We need the side wall of a driverless truck's body, 600 a year, usable on either side. Measure y from the body's tail and z from the ground.

It closes the body from the end of the wrapped skirt (y 205, skirt top z 362) to the front of the wheel leg (y 1,262 at the bottom, 1,295 at z 225). The floor's underside is at z 60 and the deck's top at 1,020. The deck and the cross wall under it end at y 831; beyond them only the leg goes on, its top at z 225. The floor's edge steps inward from y 590 to 930. A tail cover and a lid tuck inside the wall; their edge rises from z 976 at y 266 to 1,020 at y 690.

A battery slides out sideways: y 460 to 660, z 257 to 843 with its plug. Its door is 248 x 620 mm from y 436, z 246, with M5 screws at y 443 and 677, z 300 and 820. The tail cover takes M5 screws at y 354, z 420 and 870. A lifting boss with a 28 mm spigot sits at y 345, z 945 and pulls 5.2 kN. The bay behind y 330, z 790 needs air.

The wall is one flat piece, so it is cut from 9.5 mm S235 plate and welded to the floor, skirt, cross walls and deck. Being flat, with every hole straight through, the same piece serves both sides, with its other face outward on the left.

The battery opening is 216 x 596 mm. That leaves 8 mm at each side of the battery, about 3 below and 7 over its plug. The door laps the opening by 16 mm at the sides and top and 8 at the bottom, which leaves steel for its four tapped M5 holes.

The lifting boss gets a 28.6 mm hole, so its spigot drops in and locates it for welding. Thirteen 7.5 mm holes in two rings round a centre let air through and keep fingers out.

The upper edge follows the cover and lid, with 200 mm radii at the gentle bends. The lower edge has a notch 340 mm long and 32 high where the floor steps in.

The part in FreeCAD (millimetres):

```python
"""Side plate."""

import math
import FreeCAD as App
import Part
from FreeCAD import Vector

T10 = 9.53
CLEAR = {3: 3.4, 4: 4.5, 5: 5.5, 6: 6.6, 8: 9, 10: 11, 12: 13.5, 16: 17.5}  # ISO 273 medium holes
X = Vector(1, 0, 0)
SIDES = (1, -1)
GROUND, SKIRT_TOP, SKIRT_END = 60, 362, 205
SILL_Y = (590, 930)
SILL_TOP = 92
LEG_TOP, LEG_END, LEG_NOSE = 225, 1262, 1295
DECK_TOP = 1020
DOOR_Y, DOOR_W, DOOR_Z, DOOR_H, DOOR_LAP = 436, 248, 246, 620, 16
DOOR_SCREWS = [(DOOR_Y + DOOR_W / 2 + s * (DOOR_W / 2 - 7), z) for s in SIDES for z in (300, 820)]
VENT = (330, 790)
HOIST = (345, 945)
HOIST_SPIGOT = 28
COVER_SCREWS = [(354, 420), (354, 870)]
LID_Z = 987


def polar(radius, degrees, centre=(0, 0)):
    return centre[0] + radius * math.cos(math.radians(degrees)), centre[1] + radius * math.sin(math.radians(degrees))


def circle_of(pcd, count, start=0.0, centre=(0, 0)):
    return [polar(pcd / 2, start + k * 360 / count, centre) for k in range(count)]


def rectangle(u0, u1, v0, v1, radius=0):
    return [(u0, v0, radius), (u1, v0, radius), (u1, v1, radius), (u0, v1, radius)]


def outline(points):
    """A face in the plane of y and z from corners (y, z) or (y, z, radius)."""
    corners = [Vector(0, p[0], p[1]) for p in points]
    ends, arcs = [], []
    for i, p in enumerate(points):
        corner = corners[i]
        radius = p[2] if len(p) > 2 else 0
        if not radius:
            ends.append((corner, corner))
            arcs.append(None)
            continue
        back = (corners[i - 1] - corner).normalize()
        ahead = (corners[(i + 1) % len(corners)] - corner).normalize()
        half = back.getAngle(ahead) / 2
        start = corner + back * (radius / math.tan(half))
        end = corner + ahead * (radius / math.tan(half))
        middle = corner + (back + ahead).normalize() * (radius / math.sin(half) - radius)
        ends.append((start, end))
        arcs.append(Part.Arc(start, middle, end).toShape())

    edges = []
    for i, arc in enumerate(arcs):
        if arc:
            edges.append(arc)
        edges.append(Part.LineSegment(ends[i][1], ends[(i + 1) % len(ends)][0]).toShape())
    return Part.Face(Part.Wire(edges))


def sized(places, d):
    return [(u, v, d) for u, v in places]


VENT_HOLES = [VENT, *circle_of(34, 6, 30, VENT), *circle_of(60, 6, 0, VENT)]

sill = [(SILL_Y[0], GROUND), *[(y, SILL_TOP, 10) for y in SILL_Y], (SILL_Y[1], GROUND)]
edge = [(SKIRT_END, GROUND), *sill, (LEG_END, GROUND), (LEG_NOSE, LEG_TOP, 10), (935, LEG_TOP), (840, DECK_TOP, 16), (690, DECK_TOP, 200), (360, LID_Z, 200), (266, 976, 32), (SKIRT_END, SKIRT_TOP)]
door = rectangle(DOOR_Y + DOOR_LAP, DOOR_Y + DOOR_W - DOOR_LAP, DOOR_Z + 8, DOOR_Z + DOOR_H - DOOR_LAP, 6)
holes = [*sized(DOOR_SCREWS, 5), *sized(VENT_HOLES, 7.5), *sized(COVER_SCREWS, CLEAR[5]), (*HOIST, HOIST_SPIGOT + 0.6)]

part = outline(edge).extrude(X * T10)
part = part.cut(outline(door).extrude(X * T10))
part = part.cut([Part.makeCylinder(d / 2, T10, Vector(0, y, z), X) for y, z, d in holes])

result = part
Part.show(result)
```
